A pin that joins a hydraulic cylinder's eye to a fork.

- Fork: two 15 mm plates, 37 mm apart, with reamed 30 mm holes.
- Eye: 36 mm wide, with a bronze bush of 30 mm bore; it swings on the pin.
- One fork plate has a tapped M8 hole, 25 mm from the pin's centre, for securing it. An M8 × 20 hexagon bolt is standard here.
- Load: 63 mm bore at 16 MPa, or 50 kN pushing and 37 kN pulling.
- The operator greases the bush with a gun, from an M10 × 1 nipple on the side where the pin is secured.
- It must come out in the field after years of mud and rain. At the cylinder's fixed end, a steel plate stands 46.5 mm behind the fork. The fork's plates reach at least 34 mm from the pin's centre all round.
- 24 pins a year.

With the load spread over the eye, the pin's middle bends with 25 kN × (7.5 + 0.5 + 9 mm) = 0.42 kNm. At 30 mm, less the grease bore, that is about 163 MPa, and more beside the cross hole. I therefore take 42CrMo4, turned, induction-hardened on the shank for the bronze to run on, and ground to 29.92 mm.

The shank is 69 mm long, 2 mm more than the fork, so a drift finds it from behind where there is room. At the cylinder's fixed end there is none: 44.5 mm behind the pin is too little for drift and hammer, and a pin with a plain head stays in once it has rusted. The head therefore has two M8 threads right through, 25 mm from the centre and a quarter turn to either side of the bolt's hole; bolts in them press on the fork plate and break the pin loose, and a bar behind the head draws it out. Until then the threads are packed with grease, against mud and rust. A head 66 mm across and 8 mm thick reaches over the M8 hole; one bolt through it keeps the pin from moving out and from turning.

Grease enters through the head, runs along a 9 mm bore and comes out of a 5 mm hole at the shank's middle, under the bush.

The part in CadQuery (millimetres):

```python
"""Knife cylinder pin."""

import cadquery as cq

PLAY = 0.08  # pins in bushes and eyes
CLEAR = {3: 3.4, 4: 4.5, 6: 6.6, 8: 9, 10: 11, 12: 13.5, 16: 17.5, 20: 22}
PIN_HEAD_T, PIN_HEAD_RIM, PIN_SCREW_RIM = 8, 18, 10
NIPPLE_D = 10
GREASE_WAY = 9
KNIFE_LEVER_T = 15
KNIFE_GAP = 37

d = 30
length = KNIFE_GAP + 2 * KNIFE_LEVER_T + 2
pin_screw = d / 2 + PIN_SCREW_RIM

head = cq.Workplane("XY").circle(d / 2 + PIN_HEAD_RIM).extrude(PIN_HEAD_T).faces(">Z").edges().chamfer(1)
pin = cq.Workplane("XY").circle((d - PLAY) / 2).extrude(-length).faces("<Z").edges().chamfer(2)

part = (
    head.union(pin)
    .faces(">Z").workplane(origin=(0, 0, PIN_HEAD_T))
    .pushPoints([(pin_screw, 0)])
    .hole(CLEAR[8])
    # two M8 threads, for bolts that press on the fork and jack a rusted pin out
    .faces(">Z").workplane(origin=(0, 0, PIN_HEAD_T))
    .pushPoints([(0, -pin_screw), (0, pin_screw)])
    .hole(8)
    .faces(">Z").workplane(origin=(0, 0, PIN_HEAD_T))
    .cboreHole(GREASE_WAY, NIPPLE_D, 10, PIN_HEAD_T + length / 2 + 4)
    .cut(cq.Workplane("YZ", origin=(0, 0, -length / 2)).circle(5 / 2).extrude(d / 2))
)

result = part
```
